A technician pushes an 8.5 kg battery into a robot from behind. It should slide easily and not scrape on the metal tray. Two strips under it do this, so 300 are needed a year.

Datum: the foremost screw hole, on the tray's floor; distances run rearward, in mm.
- M4 countersunk screws at 0, 160 and 320, which the battery must never touch.
- The tray's front wall is at -33, and its floor ends at 345.
- A cover's edge stands at 370 and rises 2 above the floor. The battery comes in over it and must not catch.
- The tray's lips are 90 above the floor, and the battery is 85 high; its plug allows 1.5 of play.
- Each strip carries half the battery, also on its rear tip.
- No grease.

Acetal slides dry against the battery's case and wears little, so the strip needs no grease. It is plain rectangular bar, 20 x 4 mm, sawn to 390 mm.

The 4 mm height sets the fit. It lifts the battery 2 mm above the cover's edge and leaves 1 mm under the tray's lips, which is less than the plug's play.

The strip runs from -23 to 367 mm, so it stops 3 mm short of the cover. Its rear end is cut to a 30 degree ramp that starts at floor level, below the cover's edge, and guides the battery up. The last 22 mm overhang the tray's floor; half the battery, 42 N, on the tip gives about 17 MPa there, which acetal stands.

The three holes are countersunk 0.4 mm deeper than the screw heads need, so the battery never rubs on steel.

The model, in CadQuery:

```python
"""Battery rail. The battery slides on two of these. The ramp starts just inside the cover, 2 below its edge.
The origin lies on the tray's floor, 115 behind the foremost screw hole, and +y points rearward."""

import math
import cadquery as cq

CLEAR = {3: 3.4, 4: 4.5, 5: 5.5, 6: 6.6, 8: 9}
SUNK = {size: (CLEAR[size] / 2, 2.24 * size / 2) for size in CLEAR}  # radii for ISO 10642 heads
RAIL = (20, 390, 4)
RAIL_END = 252
RAIL_RAMP = 30
RAIL_SINK = 0.4
RAIL_HOLES = (-115, 45, 205)

wide, long, high = RAIL
rail = (
    cq.Workplane("YZ")
    .polyline([(RAIL_END - long, 0), (RAIL_END, 0), (RAIL_END - high / math.tan(math.radians(RAIL_RAMP)), high), (RAIL_END - long, high)])
    .close()
    .extrude(wide / 2, both=True)
    .faces(">Z")
    .workplane(origin=(0, 0, high))
    .pushPoints([(0, y) for y in RAIL_HOLES])
    .cskHole(2 * SUNK[4][0], 2 * (SUNK[4][1] + RAIL_SINK), 90)
)

result = rail
```
